A small spur pinion sits on a shaft's end with a key. Something must keep pinion and key from walking off.

- Pinion: 14 mm bore, keyway reaching 9.3 mm from the axis, 26.2 mm root diameter.
- Shaft: ends 0.5 mm inside the pinion's face and has a central M5 thread.
- A larger wheel meshes with the pinion, so nothing may stand out into the teeth.
- The gear case's lid lies 5.5 mm from the pinion's face, over a diameter of 30 mm. The shaft can float 0.6 mm toward it.
- Spur teeth give no steady axial load.
- Runs in gear grease.
- Two per hoist, 300 a year.

Only 5.5 − 0.6 = 4.9 mm is free under the lid, and the 5 mm head of an M5 cap screw alone wouldn't fit. So the M5 screw is countersunk. Its cone is 3.1 mm deep, and a thickness of 4 mm leaves solid metal under it. With the screw flush, 0.9 mm remains to the lid when the shaft has floated out.

The diameter of 24 mm stays inside the teeth's 26.2 mm root circle. It also covers the keyway, which ends at 9.3 mm, and bears on the pinion from there out to 12 mm. Because the shaft ends 0.5 mm short, the screw clamps the pinion and not the shaft's end.

It is turned, drilled and parted from free-cutting bar, then countersunk. The outer edge on the screw's side has a 0.5 mm chamfer.

CAD program (CadQuery, mm):

```python
"""Gear washer."""

import cadquery as cq

PINION_WASHER_D = 24
GEAR_WASHER_T = 4
CLEAR = {3: 3.4, 4: 4.5, 5: 5.5, 6: 6.6, 8: 9, 12: 13.5}  # clearance holes

d = PINION_WASHER_D

washer = (
    cq.Workplane("XY")
    .circle(d / 2)
    .extrude(GEAR_WASHER_T)
    .faces(">Z")
    .edges()
    .chamfer(0.5)
)

# Clearance hole for an ISO 10642 screw
washer = washer.faces(">Z").workplane(origin=(0, 0, 0)).cskHole(CLEAR[5], 2 * 1.12 * 5, 90)

result = washer
```
